The crawler's tracks are widened on 60 mm square beams (corner radius 12) that slide in pairs of sleeves. We need the part that holds the sleeves' plastic liners in at one end of a pair.

Datum: midway between the two sleeves, on the frame wall's face, flush with their ends. Sleeve centres are at x = ±50; each bore is 71 square. Four strips line each bore, 44 wide and 5.2 thick, bevelled 3.5 x 45° on the beam's side. At its end each strip has two ears, one at each edge, 12 wide and standing 6.8 out of the wall. The wall has M8 threads at x = −102, 0 and 102.

A strip drags along with about 1.6 kN. At full width a beam leaves part of its sleeve empty, and the strips mustn't drop in. Mud and grit everywhere. 100 a year.

The part must stop the strips endways and also keep them against the sleeve when no beam is there. One flat outline can do both, so it is laser-cut from 8 mm S355, 228 x 90, and the ears end inside its thickness.

Each beam passes a 62 mm window, which leaves 1 mm all round and scrapes off coarse dirt. Beside each window are eight notches for the ears, with 0.4 mm of play. Their outer flanks follow the strips' 45° bevel, so they form a dovetail that an ear can't leave towards the beam. Between two notches a tooth 19.2 mm wide stands in front of the strip's end. It takes the drag over about 19 x 4.5 mm, or 19 MPa, which acetal bears.

Three 9 mm holes take M8 screws. Above the notches 8.5 mm of plate remain, and 27 mm between the two windows' notches, where the middle screw sits.

The model, in CadQuery:

```python
"""Keeper."""

import cadquery as cq

BOTH = (1, -1)
CLEAR = {3: 3.4, 4: 4.5, 5: 5.5, 6: 6.6, 8: 9, 10: 11, 12: 13.5, 16: 17.5, 20: 22}
CROSS_Y = ((405, 895), (305, 795))
CROSS_W = 60
CROSS_R = 12
SLEEVE_W = 80
SLEEVE_WALL = 4.5
STRIP_W = 44
STRIP_PLAY = 0.3
STRIP_EAR_W = 12
STRIP_EAR_PLAY = 0.4
STRIP_BEVEL = 3.5
SLEEVE_PITCH = CROSS_Y[0][0] - CROSS_Y[1][0]
KEEPER_L, KEEPER_H, KEEPER_T, KEEPER_PLAY, KEEPER_SCREWS = 228, 90, 8, 2, (-102, 0, 102)  # holds the strips in, and scrapes the beams


tooth, flank = STRIP_W / 2 - STRIP_EAR_W - STRIP_EAR_PLAY, STRIP_W / 2 + STRIP_EAR_PLAY
face, back = CROSS_W / 2 + STRIP_PLAY, SLEEVE_W / 2 - SLEEVE_WALL + 1
notch = [(tooth, face), (flank - STRIP_BEVEL, face), (flank, face + STRIP_BEVEL), (flank, back), (tooth, back)]

window = (
    cq.Workplane("XY")
    .rect(CROSS_W + KEEPER_PLAY, CROSS_W + KEEPER_PLAY)
    .extrude(KEEPER_T)
    .edges("|Z")
    .fillet(CROSS_R)
)
for s in BOTH:
    ear = cq.Workplane("XY").polyline([(s * x, y) for x, y in notch]).close().extrude(KEEPER_T)
    for angle in (0, 90, 180, 270):
        window = window.union(ear.rotate((0, 0, 0), (0, 0, 1), angle))

keeper = (
    cq.Workplane("XY")
    .rect(KEEPER_L, KEEPER_H)
    .extrude(KEEPER_T)
    .edges("|Z")
    .fillet(8)
    .faces(">Z")
    .workplane(origin=(0, 0, 0))
    .pushPoints([(x, 0) for x in KEEPER_SCREWS])
    .hole(CLEAR[8])
)
for s in BOTH:
    keeper = keeper.cut(window.translate((s * SLEEVE_PITCH / 2, 0, 0)))

result = keeper
```
